This closes the underside of a drone's hub and ties its six arms together. Take z = 0 at the arm sockets' undersides, with arms at 0, 60, 120 degrees and so on. Each socket has six M5 threads, at radii 167, 183 and 272 and 19 mm either side of its line, and pulls outward with up to 5 kN.

The cover's skirt leans in 3 degrees toward its top. At z -10 its inner face is 348 mm out at 30, 150, 210 and 330 degrees and 361 at 90 and 270. Two M3 screws per face enter there, 90 mm either side of centre. Seals at the arms start 370 mm out at 0 and 180 degrees, and 383 at the others. A circuit board needs six M3 posts at radius 76, at 30 degrees and every 60. Two M12 glands sit at (20, -254) and (50, -254), and two M7 aerials at (±320, -60). Foam tape, 15 mm wide and 4 mm thick, is stuck on top round this part's edge and reaches out to the skirt and the seals. Rain strikes from below. Build 120 a year.

The pulls of opposite arms balance through the sheet, so a flat pan does the structural work. At 200 mm radius each arm has about 230 mm of width, so 5 kN on 1 mm of sheet is some 22 MPa. The screws are the tighter spot: 0.83 kN each bears on 5 x 1 mm with 167 MPa, before friction under the heads helps.

The skirt needs something upright to screw to. Six flanges, 240 mm wide, are bent down from the same sheet. They turn 87 degrees, not 90, so they lie flat against the leaning skirt. I choose 5052 because it takes a 1 mm inside radius without cracking.

The laser cuts the outline and the holes for sockets, board, glands and aerials. One millimetre is too thin to tap, so the M3 places are 4.2 mm holes for press-in nuts and posts. The edge steps back to the seals at the arms. Beside the seals that leaves slots of up to 7 mm to the skirt, and past the flanges' ends 2 mm; the foam tape must cover them all, or rain gets in.

CAD program (build123d, mm):

```python
"""Floor pan. The arm sockets' undersides, the brief's z = 0, lie at z = 653 here."""

import math
from functools import cache
from build123d import *

def sin(degrees):
    return math.sin(math.radians(degrees))


def cos(degrees):
    return math.cos(math.radians(degrees))


def tan(degrees):
    return math.tan(math.radians(degrees))


def polar(radius, degrees):
    return radius * cos(degrees), radius * sin(degrees)


ARM_Z = 680
ARM_ANGLES = range(0, 360, 60)
CLEAR, CLINCH = {3: 3.4, 4: 4.5, 5: 5.5, 6: 6.6}, {3: 4.2, 4: 5.4, 5: 6.4}
HUB_SOCKET_H = 27
HUB_RIB_Y = 19
HUB_BOLT_RADII = (167, 183, 272)
RIM_Z = 636
SHELL_T = 1.5
SHELL_DRAFT = 3
PLAN = {0: 379, 30: 350, 60: 392, 90: 363}  # a wall's heading and its distance from the middle, at the rim
SEAL_INSET = 9
SKIRT_SCREW_Z, SKIRT_SCREW_YS = 643, (-90, 90)
FLOOR_T, FLANGE_L, FLANGE_W, BEND_R = 1, 14.5, 240, 1
FLOOR_Z = ARM_Z - HUB_SOCKET_H - FLOOR_T
GLANDS = [(20, -254), (50, -254)]
WHIPS = [(-320, -60), (320, -60)]
WHIP_D = 7
HUB_BOLTS = [(r * cos(a) - y * sin(a), r * sin(a) + y * cos(a)) for a in ARM_ANGLES for r in HUB_BOLT_RADII for y in (-HUB_RIB_Y, HUB_RIB_Y)]
CARRIER_ANGLES = (30, 150, 210, 330)
CARRIER_R = 76
CARRIER_FEET, BOARD_SCREWS = [polar(CARRIER_R, a) for a in CARRIER_ANGLES], [polar(CARRIER_R, a) for a in (90, 270)]


def outline(*points):
    """A face through corners (x, y) or (x, y, radius)."""
    plain = [p[:2] for p in points]
    if sum(a[0] * b[1] - b[0] * a[1] for a, b in zip(plain, plain[1:] + plain[:1])) < 0:
        plain.reverse()
    with BuildSketch(mode=Mode.PRIVATE) as s:
        Polygon(*plain, align=None)
        for p in points:
            if len(p) > 2:
                fillet(s.vertices().sort_by_distance((*p[:2], 0))[0], p[2])
    return s.sketch


def span(x0, x1, y0, y1, radius=0):
    return outline(*[(x, y, radius)[:3 if radius else 2] for x, y in ((x0, y0), (x1, y0), (x1, y1), (x0, y1))])


def mirrored(half):
    """Corners of the right half, and then those of the left."""
    return [*half, *[(-p[0], *p[1:]) for p in half[::-1]]]


def quartered(quarter):
    return mirrored([*[(p[0], -p[1], *p[2:]) for p in quarter[::-1]], *quarter])


def ring(outside, wall):
    with BuildSketch(mode=Mode.PRIVATE) as s:
        Circle(outside / 2)
        Circle(outside / 2 - wall, mode=Mode.SUBTRACT)
    return s.sketch


def at(x, y, z, out=(0, 0, 1)):
    """A place whose z axis points out of the work."""
    return Location(Plane((x, y, z), z_dir=out))


def wall_distance(heading):
    return PLAN[min(heading % 180, -heading % 180)]


SKIRT_SPOTS = [Rot(0, 0, a + 30) * at(wall_distance(a + 30) - (SKIRT_SCREW_Z - RIM_Z) * tan(SHELL_DRAFT), y, SKIRT_SCREW_Z, (cos(SHELL_DRAFT), 0, sin(SHELL_DRAFT)))
               for a in ARM_ANGLES for y in SKIRT_SCREW_YS]


def plan_corners(side_inset, corner_inset):
    """A quarter of the plan's corners, with the long sides and the short ones at the arms set in."""
    walls = [(a, d - (side_inset if a % 60 else corner_inset)) for a, d in PLAN.items()]
    return [((p * sin(b) - q * sin(a)) / sin(b - a), (q * cos(a) - p * cos(b)) / sin(b - a)) for (a, p), (b, q) in zip(walls, walls[1:])]


FLOOR_INSET = SHELL_T + (BEND_R + FLOOR_T) / cos(SHELL_DRAFT) + (FLOOR_Z - BEND_R - RIM_Z) * tan(SHELL_DRAFT)
FLOOR_CORNERS = quartered(plan_corners(FLOOR_INSET, SEAL_INSET))
FLOOR_HOLES = [(*c, d) for spots, d in ((HUB_BOLTS, CLEAR[5]), ([*CARRIER_FEET, *BOARD_SCREWS], CLINCH[3]), (GLANDS, 12.2), (WHIPS, WHIP_D + 0.3)) for c in spots]


def flange_section():
    """A flange of the floor pan, from the start of its bend on the floor's underside."""
    with BuildSketch(mode=Mode.PRIVATE) as s:
        with Locations((0, -BEND_R)):
            add(ring(2 * (BEND_R + FLOOR_T), FLOOR_T))
            add(outline((0, 0), polar(10, SHELL_DRAFT), (0, 10)), mode=Mode.INTERSECT)
            with Locations(Rot(0, 0, SHELL_DRAFT)):
                add(span(BEND_R, BEND_R + FLOOR_T, -FLANGE_L, 0))
    return s.sketch


@cache
def make_floor_pan():
    with BuildPart() as p:
        with BuildSketch(Plane.XY.offset(FLOOR_Z)):
            add(outline(*FLOOR_CORNERS))
            for x, y, d in FLOOR_HOLES:
                with Locations((x, y)):
                    Circle(d / 2, mode=Mode.SUBTRACT)
        extrude(amount=FLOOR_T)
        with BuildSketch(*[Plane((*polar(wall_distance(a + 30) - FLOOR_INSET, a + 30), FLOOR_Z), x_dir=(*polar(1, a + 30), 0), z_dir=(*polar(1, a - 60), 0)) for a in ARM_ANGLES]):
            add(flange_section())
        extrude(amount=FLANGE_W / 2, both=True)
        with Locations(*SKIRT_SPOTS):
            Cylinder(CLINCH[3] / 2, 8, mode=Mode.SUBTRACT)
    return p.part


result = make_floor_pan()
```
